A small brushed motor lies in the open cradle of a robot's gearbox, and this part must keep it pressed home and still come off by hand for a motor change. The cradle has a ramped hook on each of two opposite faces 17.2 mm apart, 3 mm wide, 1.6 mm high and 3.6 mm long; the motor's end face lies 21.5 mm behind the hooks' holding faces and has a round nose, 5.8 mm across and 1 mm long. Solder tags lie on one flat side near that end and reach 8.15 mm from the centre line, where the owner needs to get at them, and the yearly need is 40,000.

The part has to stretch, snap over two hooks and survive being taken off again. Polypropylene does that without cracking, and a U-shaped strap can be stamped from 1 mm strip and bent, which needs no mould.

The inside of the U is 17.2 mm wide, so its arms lie on the cradle's faces. From the hooks to its end it measures 21.1 mm, 0.4 mm less than the motor needs. That stretch presses the motor home.

Each arm has a window 4.6 x 3.1 mm for its hook, with 3.2 mm of material beyond it to take the pull. The arms are 9.4 mm wide at the hooks and 12 mm at the motor's end. Half of that is 6 mm, so the tags stick out by 2.15 mm and can be soldered. A 6 mm hole fits over the motor's nose and keeps the strap centred. The bends have an inside radius of 4.2 mm.

The part in CadQuery (millimetres):

```python
"""Motor strap. The hooks' holding faces lie at x = 30, the motor's end is toward +X, and the arms lie on the cradle's faces toward +Z and -Z."""

import cadquery as cq

PLAY = 0.2  # of a moulded or punched bore on its pin
CASE_T = 18.6
CASE_END_X = 25.5
CRADLE_WALL = 1.05
CRADLE_PLAY = 0.05
HOOK_X = 30
HOOK_W = 3
STRAP_T, STRAP_W, STRAP_END_W, STRAP_WEB, STRAP_STEP_X, STRAP_R = 1, 12, 9.4, 3.2, 37, 4.2
STRAP_STEP_L, STRAP_WINDOW_L = 2, 4.6
STRAP_PRELOAD = 0.4  # so much too short, it presses the motor home
CAN_AF = 15
CAN_L = 20
CAP_L = 4.5
CAP_BOSS_H = 1.5
CAP_NOSE_D = 5.8
CRADLE_Z = CAN_AF / 2 + CRADLE_PLAY + CRADLE_WALL
STRAP_BACK_X = CASE_END_X + CAN_L + CAP_L + CAP_BOSS_H - STRAP_PRELOAD


def strap_arm():
    """One arm of the strap in plan, up to the motor's end."""
    start, end = HOOK_X - STRAP_WEB, STRAP_BACK_X + STRAP_T
    window = (
        cq.Workplane("XY", origin=(HOOK_X, 0, 0))
        .rect(STRAP_WINDOW_L, HOOK_W + PLAY / 2, centered=(False, True))
        .extrude(CASE_T, both=True)
    )
    return (
        cq.Workplane("XY")
        .polyline([
            (start, -STRAP_END_W / 2), (STRAP_STEP_X, -STRAP_END_W / 2), (STRAP_STEP_X + STRAP_STEP_L, -STRAP_W / 2), (end, -STRAP_W / 2),
            (end, STRAP_W / 2), (STRAP_STEP_X + STRAP_STEP_L, STRAP_W / 2), (STRAP_STEP_X, STRAP_END_W / 2), (start, STRAP_END_W / 2),
        ])
        .close()
        .extrude(CASE_T, both=True)
        .edges("|Z and <X")
        .fillet(STRAP_WEB)
        .cut(window)
    )


def rounded_block(back_x, half_z, radius):
    """A block across the strap's width, with rounded corners in side view."""
    return (
        cq.Workplane("XZ", origin=(CASE_END_X, 0, 0))
        .rect(2 * (back_x - CASE_END_X), 2 * half_z)
        .extrude(STRAP_W / 2, both=True)
        .edges("|Y")
        .fillet(radius)
    )


nose_hole = (
    cq.Workplane("YZ", origin=(STRAP_BACK_X, 0, 0))
    .circle((CAP_NOSE_D + PLAY) / 2)
    .extrude(STRAP_T)
)

result = (
    rounded_block(STRAP_BACK_X + STRAP_T, CRADLE_Z + STRAP_T, STRAP_R + STRAP_T)
    .cut(rounded_block(STRAP_BACK_X, CRADLE_Z, STRAP_R))
    .intersect(strap_arm())
    .cut(nose_hole)
)
```
